A work basket's boom stands on a steel column, and this part joins the column to a slewing drive. The drive's axis is the datum, with x forward. Its turning ring has ten M16 threads on a 290 mm circle, at ±20, ±65, ±90, ±115 and ±160° from x. The column's walls are welded on top: side walls from y = 100 to 108 mm on both sides, running from x = −128 to 140, a front wall at x = 60 to 66 and a back wall at x = −118 to −112. Hoses and cables rise through the middle within a 93 mm circle. The boom tips the column forward with about 25 kN m. We build 20 a year, for outdoor use.

Ten screws hold down everything, and the rear ones work hardest. With 25 kN m the pair at ±160° carries 25,000,000 × 136 / 89,300 = 38 kN each. They stand clear of the walls, so the plate must carry that load across in bending. I make it 20 mm thick, in S355.

A disc of 374 mm is the simplest outline that carries the column. The farthest corner of the side walls lies 177 mm from the axis, and the disc's 187 mm leaves 10 mm for the weld. All ten screw heads lie outside the box formed by the four walls, so a key reaches them from above before the ram is fitted.

A 100 mm hole passes the hoses with 3.5 mm to spare all round. The laser cuts the disc and that hole. The ten 17.5 mm screw holes are drilled after the column is welded, so welding can't pull them off the ring's pattern. Welding also bows the disc, and a bowed seat would strain the drive's ring. So the disc is cut from 25 mm plate, and its underside is milled after welding, down to the 20 mm drawn and as flat as the drive's maker asks.

CAD program (build123d, mm):

```python
"""Column base."""

import math
from collections import namedtuple
from build123d import *

Slew = namedtuple("Slew", "x worm_way turn riser body bore foot_pcd feet ring_bore hub pcd angles worm_at worm casing ratio")
LIFT_SLEW = Slew(410, 21, 95, 280, 374, 160, 210, 12, 242, 324, 290, [s * a for s in (1, -1) for a in (20, 65, 90, 115, 160)], 206, 60, 90, 61)
LIFT_BASE_T = 20
CLEAR = {3: 3.4, 4: 4.5, 5: 5.5, 6: 6.6, 8: 9, 10: 11, 12: 13.5, 16: 17.5}
CUT = Mode.SUBTRACT


def polar(radius, angle, about=(0, 0)):
    return about[0] + radius * math.cos(math.radians(angle)), about[1] + radius * math.sin(math.radians(angle))


def holes(diameter, *places):
    """Round holes in the sketch in hand."""
    with Locations(*places):
        Circle(diameter / 2, mode=CUT)


def ring_bolts(slew):
    return [polar(slew.pcd / 2, a) for a in slew.angles]


with BuildPart() as base:
    with BuildSketch():
        Circle(LIFT_SLEW.body / 2)
        holes(100, (0, 0))
        holes(CLEAR[16], *ring_bolts(LIFT_SLEW))
    extrude(amount=LIFT_BASE_T)

result = base.part
```
